A holding brake needs its moving plate. Springs push it against a brake lining, and an electromagnet pulls it 0.3 mm back. All sizes are about the shaft axis, angles from horizontal.

The magnet has two ring poles, 70 to 88 mm and 116 to 144 mm across. Eight springs of 8 mm diameter bear on the same side at radius 65, at 0° and every 45°, with 885 N in total when open. On the other side lies the lining, 90 to 118 mm across. A splined hub, 76 mm across, turns through the middle.

Four fixed posts of 9 mm at radius 65, at 67.5° and every 90°, must keep the plate from turning while it slides. It passes them up to 15 N m. Free room is 148 mm across. Dry, with lining dust. Make 4,000 a year.

The plate has to conduct flux, stay flat and slide. I cut it by laser from S235 plate, deburr it and grind both faces.

It is 144 mm across, as wide as the outer pole. The 78 mm bore clears the hub by 1 mm and still covers 1304 mm² of the inner pole. At 5.8 mm thick, the section over the inner pole's edge is π × 88 × 5.8 = 1603 mm², so the plate does not choke that flux.

The posts run in four slots, 9.2 mm wide. Closed holes would leave only 2.4 mm to the rim, so the slots are open outward. Their inner ends stop at radius 60.4, outside the lining. At 15 N m each post takes 15 / 0.065 / 4 = 58 N. The slots' mouths are rounded by 1 mm.

The part in build123d (millimetres):

```python
"""Armature."""

from build123d import *

BRAKE_D = 144
BRAKE_R = 65
SPACER_ANGLE = 67.5
PLATE_T = 5.8
ARMATURE_BORE = 78
GUIDE_W = 9.2


def sharp_corners(sketch):
    """The vertices of a sketch at which its outline has a kink."""
    found = []
    for vertex in sketch.vertices():
        ways = [e.tangent_at(end) for e in sketch.edges() for end in (0, 1) if (e.position_at(end) - Vector(vertex)).length < 1e-5]
        if len(ways) == 2 and abs(ways[0].dot(ways[1])) < 0.999:
            found.append(vertex)
    return found


with BuildPart() as part:
    with BuildSketch() as sketch:
        Circle(BRAKE_D / 2)
        Circle(ARMATURE_BORE / 2, mode=Mode.SUBTRACT)
        with PolarLocations(BRAKE_R + 10, 4, SPACER_ANGLE):
            SlotCenterToCenter(20, GUIDE_W, mode=Mode.SUBTRACT)
        fillet(sharp_corners(sketch), 1)
    extrude(amount=PLATE_T)

result = part.part
```
